A generator set's control cabinet stands partly on the deck and partly above the fuel tank. We need the piece that holds it up, 400 a year.

Heights are from the deck, lengths from the set's intake end, widths from the cabinet's centreline.

- Cabinet: base 316 x 140, from 420 to 736, at a height of 60. It has four M8 bolts on 250 x 76. It weighs about 22 kg and is 800 tall.
- Deck: firm and level as far as 545, where its edge rounds off to end at 555, with four M8 threads on 90 x 102, centred at 330.
- Tank: begins at 600, top at 22. It must not carry the cabinet.
- A rubber mount stands 73 from the centreline on one side.

The set travels by lorry, so expect jolts. It is damp and warm under the canopy.

The cabinet's middle, at 578, lies 33 beyond the last firm support, so the stand must reach back along the deck and hold the far end up as a cantilever. A channel with its legs down does both. I fold it from 3.42 mm S235: 140 wide like the cabinet, 60 high and 476 long, from 260 to 736.

The legs keep their full depth up to 555. Beyond that they are cut back to 34, which leaves 4 mm above the tank. The step has a 10 mm radius, so that no sharp notch sits where the overhang bends.

Half the cabinet's weight hangs on the far bolts: 108 N x 148 mm over about 2,170 mm³ is 7 MPa at rest. That leaves plenty for jolts.

All eight holes are 9 mm for M8. Four take the cabinet, whose bolts go into M8 nuts welded under the top, where a spanner hardly reaches. Four take long bolts down to the deck. Under each of these a steel sleeve must be welded in, 20 outside, 12 bore and 56.6 long, or tightening the bolt would bend the top down between the legs.

The stand is painted after welding, against the damp.

The part in CadQuery (millimetres):

```python
"""Cabinet stand. A channel on the deck, whose end reaches over the tank.

Built on its back: z = 0 is the stand's top, and the legs point to +z.
x = 0 is the cabinet's middle, 578 from the set's intake end.
"""

import cadquery as cq

PLATE, PLATE_R = 3.42, 4
CLEAR = {4: 4.5, 5: 5.5, 6: 6.6, 8: 9, 10: 11, 12: 13.5}
SKID_H = 180
FORK_X = (500, 1410)
BEARER_W = 110
TANK_Z = 12
TANK_H = 190
TANK_TOP = TANK_Z + TANK_H
CABINET_X, CABINET_Y, CABINET = 578, 380, (316, 800, 140)
STAND_X, STAND_H = (260, CABINET_X + CABINET[0] / 2), 60
CABINET_BOLTS = [(u, v) for u in (-125, 125) for v in (-38, 38)]


def corners(width, height, at=(0, 0)):
    return [(at[0] + i * width / 2, at[1] + k * height / 2) for i in (-1, 1) for k in (-1, 1)]


STAND_BOLTS = corners(90, 102, (STAND_X[0] + 70, CABINET_Y - CABINET[2] / 2))

# Bent channel, open toward +z and at both ends
length = STAND_X[1] - STAND_X[0]
start = STAND_X[0] - CABINET_X
inside = (
    cq.Workplane("XY", origin=(start, 0, PLATE))
    .box(length, CABINET[2] - 2 * PLATE, STAND_H, centered=(False, True, False))
    .edges("|X and <Z")
    .fillet(PLATE_R)
)
channel = (
    cq.Workplane("XY", origin=(start, 0, 0))
    .box(length, CABINET[2], STAND_H, centered=(False, True, False))
    .edges("|X and <Z")
    .fillet(PLATE_R + PLATE)
    .cut(inside)
)

# Lower flanges where the end reaches over the tank
relief = (
    cq.Workplane("XY", origin=(FORK_X[0] + BEARER_W / 2 - CABINET_X, 0, SKID_H + STAND_H - TANK_TOP - 4))
    .box(length, 2 * CABINET[2], 2 * STAND_H, centered=(False, True, False))
    .edges("|Y and <X and <Z")
    .fillet(10)
)

bolt_holes = (
    cq.Workplane("XY")
    .pushPoints(CABINET_BOLTS + [(x - CABINET_X, y - CABINET_Y + CABINET[2] / 2) for x, y in STAND_BOLTS])
    .circle(CLEAR[8] / 2)
    .extrude(STAND_H, both=True)
)

result = channel.cut(relief).cut(bolt_holes)
```
